On top of an instrument's sheet-metal cover, a printed film 0.125 mm thick hides three push buttons and frames a display. A layer is needed between film and cover that gives the film a flat seat, lets it bend over the buttons and closes the display opening against spills. Take the middle button as origin, with y to the rear. The buttons, 3.5 mm in diameter, stand at x 0 and ±26.5; their tops are 1.0 mm above the cover and travel 0.25 mm. The display opening is 33 × 19 mm, centred at y 34.5. Fastener ends, 4.2 mm in diameter and flush with the cover, lie at (−35, −7), (13, −7), (48, −7), (−35, 48) and (48, 48) and should be hidden. The cover ends at y 59 and x ±63.5. We need 1,000 a year, and the surface is wiped often.

Clear PET lets one sheet serve as both spacer and display glass, so the opening needs no separate pane or seal. It is cut on a steel-rule die and bonded to the cover.

Its 1 mm thickness brings the film level with the button tops. A thinner sheet would leave the film bulging over the buttons, and a thicker one would add lost travel to each press.

Round wells of 20 mm surround the buttons. That gives the film 8.25 mm of free span on each side of a button to bend through 0.25 mm, so it adds little to the key force. Between wells 6.5 mm of sheet remains for the adhesive, and 2 mm at the front edge.

The 104 × 69 mm outline, with 1 mm corners, reaches past the display, the keys and all five fastener ends, one of which lies partly in a well, where the printed film hides it. It stops 2 mm short of the cover's rear edge.

The part in CadQuery (millimetres):

```python
"""Keypad spacer. Clear layer under the printed film, which also glazes the display.

The origin is the centre of the underside, with y to the rear; the middle button is at y -22.5.
KEYPAD_Y and the y of KEYS are counted from the cover's front edge.
"""

import cadquery as cq

KEYPAD, KEYPAD_Y = (104, 69), 153.5
SPACER_T = 1
KEY_WELL = 20
KEYS = [(x, 131) for x in (-26.5, 0, 26.5)]

spacer = (
    cq.Workplane("XY")
    .rect(*KEYPAD)
    .extrude(SPACER_T)
    .edges("|Z")
    .fillet(1)
    .faces(">Z")
    .workplane(origin=(0, -KEYPAD_Y, 0))
    .pushPoints(KEYS)
    .hole(KEY_WELL)
)

result = spacer
```
